A lidar sits at the end of a welded 6061 aluminium beam outside the vehicle's body. I need the block at the root of that beam, where it comes off for repair and must return to the same alignment.

Datum is the middle of the block's inboard face. The beam, 12 thick, meets the front of the block flush with its underside; a 10 mm rib stands on it, 23 high. Inboard lie a 15 spacer and an 8 mm frame plate, drilled for four M6 × 35 screws at ±20 lengthwise and ±10 in height, and two 5 × 32 dowels at ±11, height 0. The dowels start 1 mm inside the plate's inboard face.

The lidar is 268 ahead, and somebody may lean on it with 400 N. The body's window, which the spacer passes, is 43 high; the block stays 3.5 outside the body. Outdoors; 200 a year, two per vehicle.

The beam and rib together are 35 mm high, so the block is too. The spacer gets the same outline, and passes the 43 mm window with 4 mm above and below. The block is 55 long, which leaves 7.5 mm outside the screw centres, and 20 thick.

I saw it from 6061-T6 flat bar, which welds to the beam. The four M6 threads and two 5 mm dowel holes are made after welding, because the heat would pull them out of line. The screws engage by 12 mm, twice their diameter, and the dowels by 10.

A sideways 400 N makes 107 N m and pulls about 1.1 kN on each of two screws. A downward push twists the joint with the same moment. Four screws at 9 kN, 22.4 mm from the middle, hold 121 N m by friction at 0.15, so the dowels only align.

CAD program (FreeCAD, mm):

```python
"""Beam foot."""

import FreeCAD as App
import Part
from FreeCAD import Vector

BEAM_FOOT = (20, 55, 35)
FOOT_SCREWS = (40, 20)
FOOT_DOWELS = (22, 0)
DOWEL = (5, 32)
ALONG_X = Vector(1, 0, 0)


def corners(size):
    return list(dict.fromkeys((u * size[0] / 2, v * size[1] / 2) for u in (-1, 1) for v in (-1, 1)))


def bore(d, length, points):
    return [Part.makeCylinder(d / 2, length, Vector(0, y, z), ALONG_X) for y, z in points]


def foot_holes(screw_d, dowel_d, thickness):
    screws = bore(screw_d, thickness, corners(FOOT_SCREWS))
    dowels = bore(dowel_d, thickness, corners(FOOT_DOWELS))
    return screws + dowels


thickness, width, height = BEAM_FOOT
screw_d = 6
dowel_d = DOWEL[0]

part = Part.makeBox(thickness, width, height, Vector(0, -width / 2, -height / 2))
part = part.cut(foot_holes(screw_d, dowel_d, thickness))

result = part
Part.show(result)
```
